A floor cleaning robot presses each of its two driving tracks to the floor through an arm. Datum: the pivot axis, x rearward, y up.
- Pivot: a fixed journal 38 mm in diameter, 8 mm between shoulders. Two plain bushes, 40 mm outside with flanges 46 x 0.8 mm, enter the arm from both faces.
- Wheel axle: 63.55 mm away, 11° below horizontal, held by an M6 screw. It must shift 1 mm outward and 2 mm inward to tension the track.
- Spring post: M4 screw at (10, 33.4). The spring pulls 150 N rearward.
- Track cover: two M3 screws, 28 mm out on the line to the axle, 7.5 mm to each side.
- Travel: 11° down and 4.5° up, limited by a fixed screw head 8.5 mm in diameter at (0, 28).
- Load: 80 N at the wheel, about 100 N at the top of its travel, 17.5 mm outboard of the arm's middle.
- Ceiling: 41.9 mm above the pivot.
- 4,000 a year; wet floors.

All the interfaces lie in one plane, so the arm is a flat plate of S235, laser-cut, with its small holes drilled and tapped. Thickness follows from the journal: 8 - 2 x 0.8 - 6.1 = 0.3 mm of end play. Rolled plate varies too much for that, so I face 6.35 mm stock to 6.1 and bore the 40 mm pivot afterwards.

The outline is a belt shape, 23.5 mm in radius round the pivot, which leaves 3.5 mm round the bore, and 26 mm round the axle. A horn 32 mm wide rises to the spring post and ends 3 mm under the ceiling. The post and cover screws thread straight into the plate.

The axle's hole is a slot, 9.2 x 6.6 mm, along the line to the pivot, so the M6 screw can slide and clamp. An arc slot 8.8 mm wide runs round the fixed screw head, and its two ends are the stops. Paint protects the plate. The bore is masked, and so is a ring 46 mm across round it on each face: 0.06 mm of paint under each flange would take 0.12 mm of the 0.3 mm end play. The masked steel would rust on wet floors and squeeze the bushes onto the journal, so it gets waterproof grease before they go in.

The model, in build123d:

```python
"""Swing arm."""

import math
from functools import cache
from build123d import *

CHASSIS_Z = 84
PITCH = 8
SPROCKET_TEETH = 14
WHEEL_TEETH = 20
TRACK_SPAN = 63.55
SPROCKET_R, WHEEL_R = (n * PITCH / 2 / math.pi for n in (SPROCKET_TEETH, WHEEL_TEETH))
TRACK_TILT = 11
WHEEL_Z = 30
PIVOT_Z = WHEEL_Z + TRACK_SPAN * math.sin(math.radians(TRACK_TILT))
ARM_T = 6.1
ARM_BORE = 40
SWING = (-11, 4.5)
STOP_R = 28
SPRING_Z = 75.5
HORN_W = 32
HORN_EYE = 10
COVER_POSTS = ((28, -7.5), (28, 7.5))
CUT = Mode.SUBTRACT
Z = Vector(0, 0, 1)


def sin(angle): return math.sin(math.radians(angle))


def cos(angle): return math.cos(math.radians(angle))


def tan(angle): return math.tan(math.radians(angle))


def outline(corners, grow=0):
    """Face within corners (x, y) or (x, y, radius), grown all round."""
    turn = sum(a[0] * b[1] - a[1] * b[0] for a, b in zip(corners, [*corners[1:], corners[0]]))
    corners = list(corners) if turn > 0 else list(corners)[::-1]
    points, bends = [Vector(c[0], c[1]) for c in corners], []
    for k, p in enumerate(points):
        u, v = (p - points[k - 1]).normalized(), (points[(k + 1) % len(points)] - p).normalized()
        hand = math.copysign(1, u.cross(v).Z)
        p = p + (u + v).cross(Z) * (grow / (1 + u.dot(v)))
        if len(corners[k]) > 2 and corners[k][2]:
            r, half = max(corners[k][2] + hand * grow, 0.5), math.acos(u.dot(v)) / 2
            bends.append([p - u * r * math.tan(half), p + (v - u).normalized() * r * (1 / math.cos(half) - 1), p + v * r * math.tan(half)])
        else:
            bends.append([p])
    edges = []
    for here, ahead in zip(bends, bends[1:] + bends[:1]):
        if len(here) == 3:
            edges.append(Edge.make_three_point_arc(*here))
        if (ahead[0] - here[-1]).length > 1e-6:
            edges.append(Edge.make_line(here[-1], ahead[0]))
    return Face(Wire(edges))


def box(x0, x1, y0, y1, r=0): return [(x0, y0, r), (x1, y0, r), (x1, y1, r), (x0, y1, r)]


def centred(w, h, r=0, x=0, y=0): return box(x - w / 2, x + w / 2, y - h / 2, y + h / 2, r)


def as_face(shape): return shape if isinstance(shape, Face) else outline(shape)


def hull(r0, r1, span):
    """Belt shape round a circle at the origin and one at x = span."""
    c = (r0 - r1) / span
    s = math.sqrt(1 - c * c)
    a, b, d, e = (r0 * c, -r0 * s), (span + r1 * c, -r1 * s), (span + r1 * c, r1 * s), (r0 * c, r0 * s)
    return Face(Wire([Edge.make_line(a, b), Edge.make_three_point_arc(b, (span + r1, 0), d), Edge.make_line(d, e), Edge.make_three_point_arc(e, (-r0, 0), a)]))


def pad(plane, shape, depth, mode=Mode.ADD):
    """Extrudes an outline off its sketch plane."""
    extrude(plane * as_face(shape), abs(depth), dir=plane.z_dir * math.copysign(1, depth), mode=mode)


def posts(plane, spots, d, depth, draft=0, mode=Mode.ADD):
    """Round posts off the plane; with draft they narrow on the way."""
    way, far = plane.z_dir * math.copysign(1, depth), d / 2 - abs(depth) * tan(draft)
    seats = [Plane(plane.from_local_coords((x, y, 0)), plane.x_dir, way) for x, y in spots]
    add([Solid.make_cone(d / 2, far, abs(depth), p) if draft else Solid.make_cylinder(d / 2, abs(depth), p) for p in seats], mode=mode)


def holes(plane, spots, d, depth, draft=0): posts(plane, spots, d, depth, draft, CUT)


def along_track(x, y): return (x * cos(TRACK_TILT) + y * sin(TRACK_TILT), y * cos(TRACK_TILT) - x * sin(TRACK_TILT))


@cache
def make_swing_arm():
    top, eye = CHASSIS_Z - PIVOT_Z - 3, SPRING_Z - PIVOT_Z
    with BuildPart() as arm:
        pad(Plane.XY, hull(ARM_BORE / 2 + 3.5, WHEEL_R + 0.5, TRACK_SPAN).rotate(Axis.Z, -TRACK_TILT), ARM_T)
        pad(Plane.XY, [(-HORN_W / 2, 10), (HORN_W / 2, 10), (HORN_W / 2, top, 4), (-HORN_W / 2, top - 2, 6)], ARM_T)
        holes(Plane.XY, [(0, 0)], ARM_BORE, ARM_T)
        pad(Plane.XY, outline(centred(9.2, 6.6, 3.2, TRACK_SPAN - 0.5)).rotate(Axis.Z, -TRACK_TILT), ARM_T, CUT)  # the axle slides back to tension the track
        holes(Plane.XY, [along_track(*p) for p in COVER_POSTS], 3, ARM_T)  # M3
        holes(Plane.XY, [(HORN_EYE, eye)], 4, ARM_T)  # M4, for the spring's post
        with BuildSketch():  # the stop screw's head runs in this slot
            SlotArc(Edge.make_circle(STOP_R, start_angle=90 - SWING[1] + 0.3, end_angle=90 - SWING[0] - 0.3), 8.8)
        extrude(amount=ARM_T, mode=CUT)
    return arm.part


result = make_swing_arm()
```
